- Keeps a swivelling head from being lifted off the top of a fixed column. It must not touch the head in normal use.
- Datum: the column's flat top, 25 mm across, with an M6 thread 14 mm deep in its centre. An M6 x 30 screw and a 1.6 mm spring washer are given.
- Bearing under it: inner ring 28.8 mm outside, top face at -1 mm, free to slide on the column. The outer ring starts at 29.4 mm and turns.
- A plastic cap turns with the head round the same axis: bore 26 mm, underside at +4 mm, top at +15 mm. The screw's head must stay clear of it.
- Load: none in steady use, since the head is always pulled down; knocks from below only.
- Workshop air with oil mist; 300 a year.

This is a flanged plug. The flange is 28.5 mm across, so it overhangs the column by 1.75 mm all round and catches the inner ring, but stays inside the outer ring that turns. At 3 mm thick it leaves 1 mm under the cap.

The neck is 25 mm, which gives the turning cap 0.5 mm all round. Total height is 19 mm, so the screw and its spring washer sit 4 mm above the cap. The screw then has 30 - 19 - 1.6 = 9.4 mm of thread in the column, more than one and a half diameters, and doesn't reach the thread's end.

The bore is 6.6 mm, a normal clearance for M6. I turn it from free-cutting steel bar, face the seat in a second chucking, and zinc-plate it.

The part in FreeCAD (millimetres):

```python
"""Top washer."""

import FreeCAD as App
import Part
from FreeCAD import Vector

CLEARANCE = {4: 4.5, 5: 5.5, 6: 6.6, 8: 9}
EDGE = 0.5
TOP_THREAD = 6
ABUTMENT_D = 28.5
TOP_WASHER_D, TOP_WASHER_H = 25, 19
TOP_WASHER_FLANGE = 3

flange = Part.makeCylinder(ABUTMENT_D / 2, TOP_WASHER_FLANGE)
body = Part.makeCylinder(TOP_WASHER_D / 2, TOP_WASHER_H)
washer = flange.fuse(body).removeSplitter()

top_rim = [e for e in washer.Edges if abs(e.CenterOfMass.z - TOP_WASHER_H) < 1e-4]
washer = washer.makeChamfer(EDGE, top_rim)

hole = Part.makeCylinder(CLEARANCE[TOP_THREAD] / 2, TOP_WASHER_H + 2, Vector(0, 0, -1))
washer = washer.cut(hole)

result = washer
Part.show(result)
```
